- This axle carries and turns one front roller of a small kit robot.
- Along it, in mm from the outer face of the first push-on collar: collar 0 to 5; toothed wheel 5 to 16.6; spacer to 19.6; rail 19.8 to 22.8; toothed wheel 23 to 34.6; rail 34.8 to 37.8; gear 38 to 42.5; toothed wheel to 54.1; collar to 59.1.
- Wheels and gear have hexagon bores, 3.12 mm across flats. The rails are nylon with round 3.6 mm holes, in which the axle runs.
- The soft collars grip a hexagon of 3 mm across flats.
- Torque: 0.075 N m at most. Speed: about 150 rpm.
- Load square to the axle: 20 N from a child's hand, on the outer wheel at 47.5 mm.
- Children push the pieces on and pull them off by hand.
- 20,000 a year.

Bores of 3.12 mm and collars made for 3 mm settle the section: hexagon bar, 3 mm across flats. Its corners measure 3.46 mm, so it turns in the rails' 3.6 mm holes with 0.14 mm of play. The flats carry the torque without keys or pins.

The 20 N load acts 11.2 mm outside the rail's middle. On the 3 mm circle inside the hexagon, 224 N mm / 2.65 mm³ gives 85 MPa, and 0.075 N m adds about 14 MPa in torsion. C45 steel carries both easily.

The stack is 59.1 mm long, so a 60 mm axle fills both collars and shows 0.45 mm at each end. It is sawn from drawn bar, which already has the right section. Both ends are then chamfered at 45° down to 2.4 mm, which takes 0.53 mm of the corners' length, so that a child can find the bores and the soft collars aren't cut.

CAD program (FreeCAD, mm):

```python
"""Front axle, along z. Its end at z = 0 lies 0.45 mm outside the first collar's outer face, from which the brief measures."""

import math

import FreeCAD as App
import Part
from FreeCAD import Vector

AXLE = 3  # hexagon, across flats
FRONT_AXLE_L = 60
AXLE_END_D = 2.4
AXLE_CHAMFER = 0.6


def hexagon(flats):
    radius = flats / 2 / math.cos(math.radians(30))
    corners = [
        Vector(radius * math.cos(math.radians(60 * i)), radius * math.sin(math.radians(60 * i)), 0)
        for i in range(6)
    ]
    return Part.Face(Part.makePolygon(corners + corners[:1]))


length = FRONT_AXLE_L

end, wide = AXLE_END_D / 2, AXLE_END_D / 2 + AXLE_CHAMFER
shaft = hexagon(AXLE).extrude(Vector(0, 0, length))
envelope = Part.makeCylinder(wide, length - 2 * AXLE_CHAMFER, Vector(0, 0, AXLE_CHAMFER)).multiFuse([
    Part.makeCone(end, wide, AXLE_CHAMFER),
    Part.makeCone(wide, end, AXLE_CHAMFER, Vector(0, 0, length - AXLE_CHAMFER)),
])
shaft = shaft.common(envelope)

result = shaft
Part.show(result)
```
